This wall closes the front of an equipment box on top of a round robot base, against hands and dust indoors. From the robot's centre and the deck's top face, with the front toward −y, it must pass round a 6 mm base plate whose nose is 226 mm wide and reaches y = −217, and whose wings have their front edge at y = −75; it must overlap the mast's uprights, which begin at x = ±210 with their front faces at y = −75, and carry up to a lid 105 mm above the deck. Two 12 mm square pillars have their front faces at y = −76, with M4 threads at x = ±134, 19 mm up; everything must stay within 255 mm of the centre, loads are knocks by hand, and one is needed a year.

The wall has to follow a stepped plan with no loose corners, so I make it as one strip bent four times, not as panels that need joining. Aluminium 5052 at 1.5 mm takes an inside radius of 1.5 mm. The strip is laser-cut, the edges of its ends are broken by 0.3 mm, which the model leaves square, and it is powder coated.

The nose is 232 mm wide outside and reaches y = −220, which leaves 1.5 mm round the base plate. Its corners lie 249 mm from the centre, inside the limit. The wings run at y = −77.5 outside, so their inner face meets the pillars at −76. They end at x = ±226, 16 mm past the uprights' inner faces.

Two 4.5 mm holes meet the pillars' threads. The four bends stiffen the 105 mm high wall, so it needs no flange.

The model, in CadQuery:

```python
"""Box front."""

import cadquery as cq


def both(x, y):
    return [(x, y), (-x, y)]


CLEAR = {3: 3.4, 4: 4.5, 5: 5.5, 6: 6.6, 8: 9}
DECK_TOP = 298
BOX_T, BOX_TOP, BOX_X, BOX_Y, NOSE_X, NOSE_Y = 1.5, 403, 226, 77.5, 116, -220
PILLAR_X = 134
PILLAR_BOLT_Z = 317
HEIGHT = BOX_TOP - DECK_TOP


def round_bends(body, points, radius):
    """Fillet the upright edges that stand at the given points."""
    edges = [body.edges(cq.selectors.NearestToPointSelector((x, y, HEIGHT / 2))).val() for x, y in points]
    return body.newObject(edges).fillet(radius)


front = [(BOX_X, -BOX_Y), (NOSE_X, -BOX_Y), (NOSE_X, NOSE_Y), (-NOSE_X, NOSE_Y), (-NOSE_X, -BOX_Y), (-BOX_X, -BOX_Y)]
back = [
    (BOX_X, -BOX_Y + BOX_T),
    (NOSE_X - BOX_T, -BOX_Y + BOX_T),
    (NOSE_X - BOX_T, NOSE_Y + BOX_T),
    (-NOSE_X + BOX_T, NOSE_Y + BOX_T),
    (-NOSE_X + BOX_T, -BOX_Y + BOX_T),
    (-BOX_X, -BOX_Y + BOX_T),
]

wall = cq.Workplane("XY").polyline(front + back[::-1]).close().extrude(HEIGHT)

# square bends of inside radius BOX_T
wall = round_bends(wall, both(NOSE_X, -BOX_Y) + both(NOSE_X - BOX_T, NOSE_Y + BOX_T), BOX_T)
wall = round_bends(wall, both(NOSE_X - BOX_T, -BOX_Y + BOX_T) + both(NOSE_X, NOSE_Y), 2 * BOX_T)

pillar_holes = (
    cq.Workplane("XZ", origin=(0, -BOX_Y, 0))
    .pushPoints(both(PILLAR_X, PILLAR_BOLT_Z - DECK_TOP))
    .circle(CLEAR[4] / 2)
    .extrude(-BOX_T)
)

result = wall.cut(pillar_holes)
```
